The tail of our tethered crawler is a channel that swings freely on a vertical pin and guides a 70 mm umbilical. You have its right wall; 60 a year.

Lengths run rearward from the pin's axis and heights from the floor. The wall's inner face is 38 mm from the axis. Two hinge plates, 10 mm thick, meet that face from −5 to 40 mm, at heights 392 and 461. Fixed hull lugs, 44 mm wide, lie just outside them; the wall must strike these to stop the swing at about 40°. A cover over the channel is held by M6 screws at 275 and 355 mm, height 518.

The umbilical should be guided to about 430 mm and must not chafe as it leaves sideways. It comes in from above, and when slack it sinks out through the channel's open underside about 250 mm behind the pin. A rope takes its pull directly to the pin.

With the pull on the pin, this wall only guides, so it is one 6 mm sheet of S355, laser-cut and bent once.

The front is a leg from −10 to 45 mm and from 335 to 530 high, which covers both hinge plates' weld lines. Its front edge is also the stop: 10 mm ahead of the pin and 38 mm aside, its corner meets the 22 mm half width of the lugs at 41°.

Behind the leg the wall narrows along a slant to an arm 76 mm high, from 454 to 530, a little more than the umbilical's 70. The last 45 mm turn outward by 25°, so that an umbilical which leaves at the end does so over a bend. The bend alone would still let the wall chafe it: a slack umbilical rubs on the arm's lower edge, and one that turns by more than 25° meets the end's edge, and the laser cuts both square. So the arm's inner edges are rounded to 3 mm, from 100 mm behind the pin along the bottom, round the end and back along the top, over which the umbilical comes in. A radius cutter does this in one run on the flat blank, before it is bent. The leg's edges stay square, for the stop's corner is one of them. The left wall can chafe the umbilical in the same way, and its designer is asked for the same round. The free corners are rounded to 6 mm.

The two cover holes lie 12 mm below the top edge and are tapped M6 after welding, straight into the sheet.

CAD program (build123d, mm):

```python
"""Right tail side.

x runs rearward from the pin's axis and y up from the floor. The outer face lies on z = 0 and the inner one on z = 6; the end bends outward, toward -z.
"""

import math
from build123d import *

TAIL_L = 435
TAIL_T = 6
TAIL_FRONT = 10
TAIL_LEG = 45
TAIL_TOP, TAIL_H, TAIL_FOOT = 530, 76, 335
TAIL_FLARE_L, TAIL_FLARE = 45, 25  # the sides' ends turn outward, so that the umbilical doesn't chafe
TAIL_ROUND, TAIL_ROUND_X = 3, 100  # on the arm's inner edges, from this x rearward; the stop's corner stays square
COVER_BOLT_XS = (275, 355)
COVER_BOLT_Z = 518
CUT, ARC = Mode.SUBTRACT, "arc"


def polar(radius, degrees):
    return Vector(radius * math.cos(math.radians(degrees)), radius * math.sin(math.radians(degrees)))


def holes(d, centres):
    """Round holes in the open sketch."""
    with Locations(*centres):
        Circle(d / 2, mode=CUT)


def contour(points):
    """A closed outline; a point marked ARC is the middle of an arc between its neighbours."""
    ring = [*points, points[0]]
    with BuildSketch() as outline:
        with BuildLine():
            for a, b, c in zip(ring, ring[1:], [*ring[2:], None]):
                if ARC in tuple(b):
                    ThreePointArc(a, b[:2], c)
                elif ARC not in tuple(a):
                    Line(a, b)
        make_face()
    return outline.sketch


def route(start, heading, moves, offset):
    """Outline points offset to the left of a path of lengths and (radius, degrees to the left) bends."""
    here = Vector(start)
    flat = lambda p, way: tuple(p + polar(offset, way + 90))[:2]
    points = [flat(here, heading)]
    for move in moves:
        if isinstance(move, tuple):
            radius, turn = math.copysign(move[0], move[1]), move[1]
            centre = here + polar(radius, heading + 90)
            points.append((*flat(centre + polar(radius, heading + turn / 2 - 90), heading + turn / 2), ARC))
            heading += turn
            here = centre + polar(radius, heading - 90)
        else:
            here += polar(move, heading)
        points.append(flat(here, heading))
    return points


def strip(start, heading, moves, t):
    """The section of a bent sheet, from the path of its middle."""
    return contour(route(start, heading, moves, t / 2) + route(start, heading, moves, -t / 2)[::-1])


way = -1

under, knee, bend = TAIL_TOP - TAIL_H, TAIL_L - TAIL_FLARE_L, (1.5 * TAIL_T, way * TAIL_FLARE)
with BuildPart() as plate:
    with BuildSketch():  # the arm is rounded before the leg joins it, as the round would run on along the leg
        Polygon((TAIL_ROUND_X, under), (knee, under), (knee, TAIL_TOP), (TAIL_ROUND_X, TAIL_TOP), align=None)
        holes(6, [(x, COVER_BOLT_Z) for x in COVER_BOLT_XS])
    extrude(amount=TAIL_T)
    with BuildSketch(Plane.XZ.offset(-TAIL_TOP)):
        add(strip((knee, TAIL_T / 2), 0, [bend, TAIL_FLARE_L], TAIL_T))
    extrude(amount=TAIL_H)
    tip = plate.faces().sort_by(Axis.X)[-1]
    fillet(tip.edges().sort_by(SortBy.LENGTH)[:2], 6)
    fillet(plate.edges().sort_by(Axis.X)[-1], TAIL_ROUND)  # the end's inner edge; the round runs on along the arm's bottom and top
    with BuildSketch() as outline:
        Polygon((-TAIL_FRONT, TAIL_FOOT), (TAIL_LEG, TAIL_FOOT), (TAIL_LEG, under - 55), (TAIL_LEG + 48, under),
                (TAIL_ROUND_X, under), (TAIL_ROUND_X, TAIL_TOP), (-TAIL_FRONT, TAIL_TOP), align=None)
        fillet(outline.vertices().sort_by(Axis.X)[:-2], 6)
    extrude(amount=TAIL_T)

result = plate.part
```
